A robot joint's barrel is open at one end, over live electronics. This piece closes it. It must come off for service without a screwdriver and show no fastener.

Datum: z is the barrel's axis, and angle 0° is the side where the barrel's end is highest. Sizes in mm.

- Barrel: outside 110, bore 105, end cut at 27°, crossing the axis at z = 113.6.
- Foam on that end works at 2.1 thick and pushes back with up to 40 N.
- The bore has six grooves, 3 wide and 0.8 deep. Their upper edges lie at z = 124.1 (30° and 330°), 101.0 (90° and 270°) and 77.9 (150° and 210°).
- Leads arch up to z = 152.9. At 0° a harness runs down inside the bore, up to 51 from the axis.
- Indoors, dusty, wiped daily, touched by people. Flame-retardant.
- 600 a year.

Snap hooks, ribs and a smooth skin in one piece mean moulding, even at 600 a year. PC-ABS V0 gives the toughness and the flame rating.

The shell is 2.2 mm thick with 1° of draft. Its top is at z = 159, dished by 3 mm, which leaves the underside at 153.8, 0.9 mm over the highest lead. The rim follows the barrel's slant 2.1 mm above it, so the foam fits between them and a blade can enter there.

Eleven ribs at 30° spacing reach into the bore and centre the cap. The twelfth, at 0°, is left out for the harness. Six ribs run on as hooks, 15 mm to the catch, with barbs that stand 0.5 mm into the grooves. Going in, each hook bends by 0.5 mm: 1.5 × 3.25 × 0.5 / 15² = 1.1% strain, which this plastic takes repeatedly. The barbs are undercuts, so the mould needs slides.

CAD program (CadQuery, mm):

```python
"""Cap 20."""

import math
import cadquery as cq

barrel = 110
cap_top = 159  # output face to the cap's end
cap_short = 15  # the cap's depth on the branch's side
cap_long = 71  # and opposite it

CAP_WALL, CAP_DRAFT, CAP_EDGE, CAP_ROOT = 2.2, 1, 6, 0.8
DISH, DISH_DEPTH = 0.68, 3  # the dished end: its share of the diameter, and its depth
CAP_RING_D, CAP_EYE_D, CAP_DOT_D, CAP_RING_H = 26, 14, 6, 1.5
SEAT_WALL = 2.5  # of the barrel, where it is bored for the cap's ribs and round the reducer
RIB_COUNT, RIB_W, RIB_DEPTH, RIB_REACH, RIB_DRAFT, RIB_PLAY, RIB_LEAD = 12, 1.4, 3.4, 6, 0.6, 0.3, 0.8  # the one beside the harness is left out
HOOK_COUNT, HOOK_L, HOOK_NOSE = 6, 15, 3.4  # every other rib runs on past the rim as a snap hook: its length to the catch, and beyond
BARB, BARB_LAND, BARB_RETURN = 0.5, 0.6, 60  # the hook's barb; it leads in at 30 degrees, and a blade in the gasket's gap prises it out

r = barrel / 2
cap_seat = barrel - 2 * SEAT_WALL
slant = math.atan((cap_long - cap_short) / barrel)
cap_z = cap_top - (cap_short + cap_long) / 2
dish = round(DISH * barrel)


def turned(*corners):
    """A solid of revolution about Z, through corners (diameter, z). A third number is the radius of that corner."""
    points = [(c[0] / 2, c[1]) for c in corners]
    section = cq.Sketch().polygon(points + points[:1])
    for d, z, radius in (c for c in corners if len(c) > 2):
        section = section.reset().vertices(cq.selectors.NearestToPointSelector((d / 2, z, 0))).fillet(radius)
    plane = cq.Plane(origin=(0, 0, 0), xDir=(-1, 0, 0), normal=(0, 1, 0))
    return cq.Workplane(plane).placeSketch(section.reset()).revolve(360, (0, 0, 0), (0, 1, 0))


def spaced(count, start=0):
    return [start + k * 360 / count for k in range(count)]


def rim_z(angle):
    """Height of the cap's rim over the barrel's seat."""
    return cap_z + cap_seat / 2 * math.cos(math.radians(angle)) * math.tan(slant)


RIB_ANGLES = spaced(RIB_COUNT)[1:]
HOOK_ANGLES = spaced(HOOK_COUNT, 360 / RIB_COUNT)


def cap_diameter(z):
    return barrel - 2 * (z - cap_z) * math.tan(math.radians(CAP_DRAFT))


def cap_outside():
    """The cap as one solid, before its rim is cut: a dished end, with a centre ring and dot."""
    low = cap_top - cap_long - 5
    floor = cap_top - DISH_DEPTH
    crest = floor + CAP_RING_H
    return turned(
        (0, low), (cap_diameter(low), low), (cap_diameter(cap_top), cap_top, CAP_EDGE),
        (dish, cap_top, 3), (dish - 9, floor, 3),
        (CAP_RING_D, floor, CAP_ROOT), (CAP_RING_D - 3, crest, 1),
        (CAP_EYE_D + 3, crest, 1), (CAP_EYE_D, floor, CAP_ROOT),
        (CAP_DOT_D + 2, floor, CAP_ROOT), (CAP_DOT_D - 1, crest, 1), (0, crest),
    )


def rib_tip(angle):
    return rim_z(angle) - (HOOK_L + HOOK_NOSE if angle in HOOK_ANGLES else RIB_REACH)


def cap_ribs(toes):
    """The ribs down the cap's wall, or with the toes that reach past the rim and stand in the barrel's seat. The long toes are the hooks."""
    inner, outer, crest = cap_seat / 2 - RIB_DEPTH, (cap_seat - RIB_PLAY) / 2, cap_seat / 2 + BARB
    lean = 1 / math.tan(math.radians(BARB_RETURN))
    ribs = []
    for angle in RIB_ANGLES:
        tip = rib_tip(angle)
        catch = tip + HOOK_NOSE
        spread = (cap_top - tip) * math.tan(math.radians(RIB_DRAFT))
        if not toes:
            outside = [(r, tip), (r + spread, cap_top)]
        elif angle in HOOK_ANGLES:
            outside = [
                (outer - RIB_LEAD, tip),
                (crest, catch - BARB * lean - BARB_LAND),
                (crest, catch - BARB * lean),
                (outer, catch + RIB_PLAY / 2 * lean),
                (outer, cap_top),
            ]
        else:
            outside = [(outer - RIB_LEAD, tip), (outer, tip + RIB_LEAD), (outer + spread, cap_top)]
        width = (
            cq.Workplane("YZ")
            .polyline([(-RIB_W / 2, tip), (RIB_W / 2, tip), (RIB_W / 2 + spread, cap_top), (-RIB_W / 2 - spread, cap_top)])
            .close()
            .extrude(barrel)
        )
        rib = (
            cq.Workplane("XZ")
            .polyline([(inner, tip), *outside, (inner - spread, cap_top)])
            .close()
            .extrude(2 * RIB_W, both=True)
            .intersect(width)
            .rotate((0, 0, 0), (0, 0, 1), angle)
        )
        ribs.append(rib.val())
    return cq.Workplane(obj=cq.Compound.makeCompound(ribs))


def cap_inside():
    """The room under the cap, less its ribs."""
    top, low = cap_top - CAP_WALL, cap_top - cap_long - 8
    floor = top - DISH_DEPTH
    room = turned(
        (0, low), (cap_diameter(low) - 2 * CAP_WALL, low),
        (cap_diameter(top) - 2 * CAP_WALL, top, CAP_EDGE - CAP_WALL),
        (dish + 1.4, top, 1), (dish - 7.6, floor, 5), (0, floor),
    )
    return room.cut(cap_ribs(False))


# everything below the slanted plane of the cap's rim
cap_plane = cq.Plane(
    origin=(0, 0, cap_z),
    xDir=(math.cos(slant), 0, math.sin(slant)),
    normal=(-math.sin(slant), 0, math.cos(slant)),
)
below_rim = cq.Workplane(cap_plane).rect(2 * barrel, 2 * barrel).extrude(-barrel)

shell = cap_outside().cut(cap_inside()).cut(below_rim)
result = shell.union(cap_ribs(True).intersect(below_rim))
```
